The switching element of a clamped thyristor has to block 1,800 V both ways and conduct 1,500 A mean once it is fired at its centre. Its anode face, z = 0, is bonded to a 49.7 mm molybdenum disc. On its cathode face a flat silver contact, from 9 to 40.8 mm diameter, presses with 24 kN, and a gate contact 1 mm across stands on the axis and may wander by 0.5 mm. The edge will be covered with silicone. There is room for 0.5 mm of thickness, and 20,000 pieces are needed a year.

I use a silicon slice, 48.5 mm across and 0.5 mm thick, lapped, diffused and alloyed to the disc. The disc shows 0.6 mm all round.

Full voltage appears where the junctions reach the edge, so the edge is bevelled to spread the field over more surface. The lower part slopes at 30° through the reverse junction. The upper part slopes at only 6° through the forward junction, so 0.21 mm of height becomes 2 mm of surface. The flat top is still 43.5 mm across and carries the whole silver contact, at 24,000/1,244 = 19 MPa.

The gate pad is 4 mm across, which leaves the contact 1.5 mm to wander. Round it lies an amplifying gate ring that fires first and spreads conduction. Two moats, 0.5 mm wide and 0.03 mm deep, part the three areas; the outer one ends at 8.6 mm, inside the silver's 9 mm hole.

The part in CadQuery (millimetres):

```python
"""Wafer."""

from math import radians, tan
import cadquery as cq

WAFER_D, WAFER_T = 48.5, 0.5
BEVEL_W, FORWARD_BEVEL, REVERSE_BEVEL = 2, 6, 30
PAD_D, AMPLIFIER_D, MOAT_W, MOAT_DEPTH = 4, 7.6, 0.5, 0.03


def wafer_edge():
    """(radius, height) from the anode face up: steep through the reverse junction, shallow through the forward one."""
    knee_z = WAFER_T - BEVEL_W * tan(radians(FORWARD_BEVEL))
    knee_r = WAFER_D / 2 - knee_z / tan(radians(REVERSE_BEVEL))
    return [(WAFER_D / 2, 0), (knee_r, knee_z), (knee_r - BEVEL_W, WAFER_T)]


wafer = (
    cq.Workplane("XZ")
    .polyline([(0, 0), *wafer_edge(), (0, WAFER_T)])
    .close()
    .revolve(360, (0, 0, 0), (0, 1, 0))
)

for moat_d in (PAD_D, AMPLIFIER_D):  # moats part gate pad, amplifying gate and cathode
    moat = (
        cq.Workplane("XY", origin=(0, 0, WAFER_T))
        .circle(moat_d / 2 + MOAT_W)
        .circle(moat_d / 2)
        .extrude(-MOAT_DEPTH)
    )
    wafer = wafer.cut(moat)

result = wafer
```
